Design the fixed half of a lift-off hinge for an oven door that sits in a recess. Sizes are from the pin's axis, with the door shut.

- Recess wall 3.5 mm to the side, door edge 7 mm to the same side. The leaf passes between them.
- Cabinet face 7 mm behind the axis, door's back 13 mm, recess floor 31 mm.
- Two M4 screws enter the wall 21 mm behind the axis, 14 mm apart in height. Slots there give 1.5 mm of setting either way.
- The upright pin is 4 x 32 mm, grooved over its lower half to hold in a drilled 4 mm hole. At least 16 mm must be gripped, with its lower end 5 or 7 mm above the leaf's underside.
- The door swings 149.5 degrees. Pressed with 40 N at its handle when fully open, it levers on its buffers: 40 x (255 / 21.5 - 1) / 2 = 217 N on each pin.
- Damp air, alcohol wiping.
- 1,200 a year.

The leaf has to pass a 3.5 mm gap, so its neck is 3 mm thick and clears the door's edge by 0.5 mm. Behind the door there is more room, and it thickens to 5 mm at the screws.

I mill it from stainless 303, which cuts freely and needs no coating against damp or alcohol. The two inside corners have 3.2 mm radii, so a 6 mm cutter can run round them.

The neck's front corner is cut away by 3 mm. Left square, it would stand √(6.5² + 4²) = 7.6 mm from the pin's axis, and the opening door's edge passes at 7 mm.

The leaf is 23 mm high, so a pin that starts 7 mm up still has 16 mm in the metal. An 8 mm barrel leaves 2 mm round the pin and 3 mm to the cabinet's face.

At worst the neck sees 217 x 13.9 / (23 x 3² / 6) = 87 MPa in bending. Twist from the pin's overhang adds to this, to be tested.

The model, in CadQuery:

```python
"""Hinge leaf."""

import cadquery as cq

RECESS_W = 263
DOOR_T = 23
DOOR_Y = -17
HINGE_X = -135
HINGE_Y = -7
LEAF_H, LEAF_NECK, LEAF_T, LEAF_SCREW_Y, LEAF_SCREWS = 23, 3, 5, 14, (4.5, 18.5)
HINGE_SEAT = 4

wall, door, end = -RECESS_W / 2 - HINGE_X, DOOR_Y + DOOR_T - HINGE_Y, LEAF_SCREW_Y - HINGE_Y + 6
corners = (cq.selectors.NearestToPointSelector((wall, 4, LEAF_H / 2))
           + cq.selectors.NearestToPointSelector((wall + LEAF_NECK, door, LEAF_H / 2)))
screws = (
    cq.Workplane("YZ")
    .pushPoints([(LEAF_SCREW_Y - HINGE_Y, z) for z in LEAF_SCREWS])
    .circle(2.15)
    .extrude(2 * (wall + LEAF_T))
)
leaf = (
    cq.Workplane("XY")
    .polyline([(0, -4), (wall, -4), (wall + LEAF_NECK, -1), (wall + LEAF_NECK, door), (wall + LEAF_T, door + 4),
               (wall + LEAF_T, end), (wall, end), (wall, 4), (0, 4)])
    .close()
    .extrude(LEAF_H)
    .edges(corners)
    .fillet(3.2)
    .union(cq.Workplane("XY").circle(4).extrude(LEAF_H))
    .faces(">Z")
    .workplane(origin=(0, 0, LEAF_H))
    .hole(HINGE_SEAT)
    .cut(screws)
)

result = leaf
```
